- Drives the tilt latch of a glass lifter shut, and keeps it shut when the lifter is knocked.
- Datum: axis of the 12 mm pin on which the latch turns. The pin crosses a square tube, 54 mm wide inside.
- An 8 mm cross pin, 36 mm above the axis, belongs to the latch. To open, it swings 14° toward the tube's front wall, whose inner face is 27 mm in front of the axis.
- The hand pulls 92 mm above the axis. The spring's share there should be 15 to 25 N.
- It sits out of sight in a tube that rain can enter, and gets no grease.
- 200 a year.

The latch pin already runs through the tube, so a torsion spring round it needs no other seat. One leg leans on the cross pin, the other on the front wall, and they push the two apart. Stainless 301 wire stands the damp.

I wind 3 mm wire on a mean diameter of 16.5 mm. That leaves 13.5 mm inside, clear of the 12 mm pin even as the coil tightens. The 13.5 turns at a pitch of 3.55 mm take 51 mm of the 54.

With the legs counted in, the spring gives about 1.03 N m per radian. Wound up by a quarter turn when fitted, it pushes with 1.6 N m, or 18 N at the hand, and 20 N with the latch open. The wire then bends by about 700 MPa, which hard-drawn 301 bears. The legs are straight and 47 mm long, enough to pass the cross pin and reach the wall.

CAD program (CadQuery, mm):

```python
"""Latch spring. On the latch pin between the bar's sides, with one leg on the limit pin and one on the bar's front wall; the handle takes about 25 N, of which 5 N lift the latch's own weight.

Drawn as fitted, with Z along the latch pin and the origin at the coil's middle. The legs point to -Y, which in the lifter is up, leaning 22° toward the front wall.
Wind it with 13.25 turns and its legs 90° apart; fitting it brings them parallel, as drawn."""

import math
import cadquery as cq

SIDES = (1, -1)
TUBE = 63.5
BAR_WALL = 4.76
LIMIT_PIN = 8
LIMIT_RADIUS = 36
TORSION_WIRE = 3
TORSION_R = 8.25
TORSION_TURNS = 13.5
TORSION_PITCH = 3.55
LEG_LEAN = math.asin((TORSION_R + (LIMIT_PIN + TORSION_WIRE) / 2) / LIMIT_RADIUS)
TORSION_LEG = (TUBE / 2 - BAR_WALL - (TORSION_R + TORSION_WIRE / 2) * math.cos(LEG_LEAN)) / math.sin(LEG_LEAN)
TORSION_TIPS = [(s * TORSION_R, -TORSION_LEG, -s * TORSION_TURNS * TORSION_PITCH / 2) for s in SIDES]

first, last = map(cq.Vector, TORSION_TIPS)
halves = round(2 * TORSION_TURNS)
coil = cq.Wire.makeHelix(TORSION_PITCH, last.z - first.z, TORSION_R, center=cq.Vector(0, 0, first.z)).Edges()[0]
path = cq.Wire.assembleEdges(
    [
        cq.Edge.makeLine(first, coil.startPoint()),
        *[coil.trim(coil.paramAt(k / halves), coil.paramAt((k + 1) / halves)) for k in range(halves)],
        cq.Edge.makeLine(coil.endPoint(), last),
    ]
)
spring = (
    cq.Workplane("ZX", origin=first.toTuple())
    .circle(TORSION_WIRE / 2)
    .sweep(path, isFrenet=True, transition="transformed")
)

result = spring
```
